- Keeps an exhaust pipe's heat off the painted roof of a generator set, where the roof's foam lining has been left out.
- Datum: underside of the 2 mm steel roof, and the rear face of the bulkhead that the pipe passes through.
- The pipe's axis runs level at 138 mm below the roof near the bulkhead, then slopes down toward the engine. With its lagging it is 130 mm across, so its top is 73 mm below the roof. When hot it can rise by 10 mm.
- The gap in the foam is 250 mm wide, centred over the pipe, and ends 800 mm from the bulkhead. A roof stiffener takes up the first 10 mm.
- Air must be able to pass between this part and the roof.
- The lagging's surface is taken as 150 °C, to be measured.
- Load: own weight and engine shaking, without rattling.
- 300 a year.

A sheet with air on both sides stops the pipe's direct radiation before it reaches the roof. As the pipe is lagged, plain DC01 under powder coat will do, and it welds directly to the roof.

The shield is a shallow trough, laser cut from 2 mm sheet and folded twice. Its two sides are 45 mm high and stand on the roof; they space the floor from it and stiffen it against drumming. That leaves a channel 43 mm high, open at both ends, so warm air can move out.

Below, 28 mm remain to the lagging, and 18 mm when the hot pipe has risen.

At 240 mm the trough covers the 130 mm lagging with 55 mm to spare on each side and fits the gap in the foam with 5 mm at each edge. It is 740 mm long, which leaves 50 mm of the free length for air at its ends.

The model, in FreeCAD:

```python
"""Heat shield. Over the exhaust pipe, in place of the foam; air passes between it and the roof.

z = 0 is the roof's underside and y = 0 lies over the pipe's axis. x = 0 is the shield's front end,
30 mm behind the bulkhead's rear face; x runs toward the engine.
"""

import FreeCAD as App
import Part
from FreeCAD import Vector

GUARD_T = 2
HEAT_SHIELD_L = 740
HEAT_SHIELD_W = 240
HEAT_SHIELD_H = 45


def rounded_block(half, depth, r):
    """A block below z = 0, with its two long bottom edges rounded by r."""
    block = Part.makeBox(HEAT_SHIELD_L, 2 * half, depth, Vector(0, -half, -depth))
    edges = [e for e in block.Edges
             if abs(e.CenterOfMass.z + depth) < 1e-6 and e.BoundBox.XLength > HEAT_SHIELD_L / 2]
    return block.makeFillet(r, edges)


half = HEAT_SHIELD_W / 2
# The inside bend radius equals the sheet thickness
outside = rounded_block(half, HEAT_SHIELD_H, 2 * GUARD_T)
inside = rounded_block(half - GUARD_T, HEAT_SHIELD_H - GUARD_T, GUARD_T)

result = outside.cut(inside)
Part.show(result)
```
